Air enters a laboratory stopcock through this small spout on the side of its stainless body, and between uses a soft cap closes it. Taking the body's flat side as datum, the spout fits a blind seat 5 mm across and 1.2 mm deep, with a 2.5 mm port at its centre, and stays there for good. The cap is about 10.5 mm across, grips with a 6.8 mm mouth over its first 3 mm and has 9.5 mm of depth inside; it needs a stop, at least 3 mm off the body so that fingers can reach it, and comes off with a pull of about 6 N. The joint must hold 85 kPa of vacuum and stand steam at 121 °C, and 4,500 spouts are needed a year.

Because the joint is permanent and must be tight in steam, I turn the nipple from 316 stainless and weld it into the body. A 4.9 mm spigot, 1.2 mm long, centres it in the seat with 0.1 mm of play, and the 2.5 mm bore carries on the port.

A collar 9.5 mm across and 4 mm long covers the seat, gives the weld an edge to run round and stops the cap clear of the body. A shallow groove runs round it.

The spout beyond is 9 mm long, half a millimetre less than the cap's depth, so the cap reaches the collar before it bottoms. It tapers from 7.2 mm at the collar to 6.8 mm near the tip: the cap starts on easily, and its mouth is stretched by up to 0.4 mm when home. The tip is chamfered.

The part in CadQuery (millimetres):

```python
"""Vent nipple."""

import cadquery as cq

WELD_GAP = 0.1
VENT_D = 2.5
NIPPLE_SEAT_D, NIPPLE_SEAT_L = 5, 1.2
COLLAR_D, COLLAR_L = 9.5, 4
SPOUT_D, SPOUT_TIP, SPOUT_L = 7.2, 6.8, 9

NIPPLE = [(NIPPLE_SEAT_D / 2 - 0.3, -NIPPLE_SEAT_L), ((NIPPLE_SEAT_D - WELD_GAP) / 2, 0.3 - NIPPLE_SEAT_L), ((NIPPLE_SEAT_D - WELD_GAP) / 2, 0),
          (COLLAR_D / 2, 0), (COLLAR_D / 2, 1.5), (COLLAR_D / 2 - 0.5, 1.5), (COLLAR_D / 2 - 0.5, 2.5), (COLLAR_D / 2, 2.5), (COLLAR_D / 2, COLLAR_L),
          (SPOUT_D / 2, COLLAR_L), (SPOUT_TIP / 2, COLLAR_L + SPOUT_L - 0.5), (SPOUT_TIP / 2 - 0.5, COLLAR_L + SPOUT_L)]

nipple = (
    cq.Workplane("XZ")
    .polyline([(VENT_D / 2, -NIPPLE_SEAT_L), *NIPPLE, (VENT_D / 2, COLLAR_L + SPOUT_L)])
    .close()
    .revolve(360, (0, 0, 0), (0, 1, 0))
)

result = nipple
```
